- A flat stay holds each cabinet door open in gusts of 15 m/s. This bracket carries the stay's pivot; one design must serve on the door and on the frame.
- Datum: the upright steel face on which it is mounted, 2 mm sheet in both places. The pivot's axis is upright, 38 mm from that face.
- The pivot is a shoulder screw, 8 mm shoulder and M6 thread. The stay is 6 mm thick and turns on the bracket's level seat.
- On the frame the seat faces down, 60 mm below the ceiling; the steel face ends 37 mm below the ceiling.
- On the door the seat faces up. A rib's edge lies 60 mm below it, and an upright stiffener begins 25 mm beside the pivot.
- Load: the gust's 59 N m about the hinges, held at worst 83 mm from their axis, gives 59 / 0.083 = 710 N in the plane of the stay.
- Outdoor cabinet, behind the door seal.
- Two doors, four brackets; 2,000 a year.

The 2 mm sheet behind the bracket is weaker than the bracket, so the shape is chosen to spread 710 N into stiffer neighbours. It is an angle of 6 mm S235, laser cut, folded once and welded on.

- **Upright leg:** 60 mm, so it ends at the ceiling on the frame and, turned over, at the rib on the door. Both edges can be welded.
- **Width:** 50 mm, with the pivot in the middle. On the door its side then touches the stiffener, 25 mm away.
- **Level leg:** 50 mm long, 12 mm past the pivot. A sideways pull gives 710 x 38 / (6 x 50² / 6) = 11 MPa. On the frame the upright leg hangs free below the steel face, and an outward pull bends it there: 710 x (63 - 37) / (50 x 6² / 6) = 62 MPa.
- **Thread:** M6 straight into the 6 mm plate, six turns.

How far the door's skin gives remains to be tested.

CAD program (FreeCAD, mm):

```python
"""Stay bracket."""

import math
import FreeCAD as App
import Part
from FreeCAD import Vector

HEAVY = 6
STAY_REACH = 38
STAY_BRACKET_W = 50
STAY_LEG = 60

x = -STAY_BRACKET_W / 2
length = STAY_REACH + 12
r_in = HEAVY
r_out = r_in + HEAVY
c = r_out  # the bend's centre is at y = c, z = -c
k = math.sqrt(0.5)

# Section of the folded sheet, in y and z
outer_top = Vector(x, c, 0)
outer_mid = Vector(x, c - r_out * k, -c + r_out * k)
outer_leg = Vector(x, 0, -c)
inner_top = Vector(x, c, -HEAVY)
inner_mid = Vector(x, c - r_in * k, -c + r_in * k)
inner_leg = Vector(x, HEAVY, -c)
end_outer = Vector(x, length, 0)
end_inner = Vector(x, length, -HEAVY)
foot_outer = Vector(x, 0, -STAY_LEG)
foot_inner = Vector(x, HEAVY, -STAY_LEG)

section = Part.Wire([
    Part.LineSegment(end_outer, outer_top).toShape(),
    Part.Arc(outer_top, outer_mid, outer_leg).toShape(),
    Part.LineSegment(outer_leg, foot_outer).toShape(),
    Part.LineSegment(foot_outer, foot_inner).toShape(),
    Part.LineSegment(foot_inner, inner_leg).toShape(),
    Part.Arc(inner_leg, inner_mid, inner_top).toShape(),
    Part.LineSegment(inner_top, end_inner).toShape(),
    Part.LineSegment(end_inner, end_outer).toShape(),
])
bracket = Part.Face(section).extrude(Vector(STAY_BRACKET_W, 0, 0))

hole = Part.makeCylinder(6 / 2, 3 * HEAVY, Vector(0, STAY_REACH, -2 * HEAVY))  # tapped M6
bracket = bracket.cut(hole)

result = bracket
Part.show(result)
```
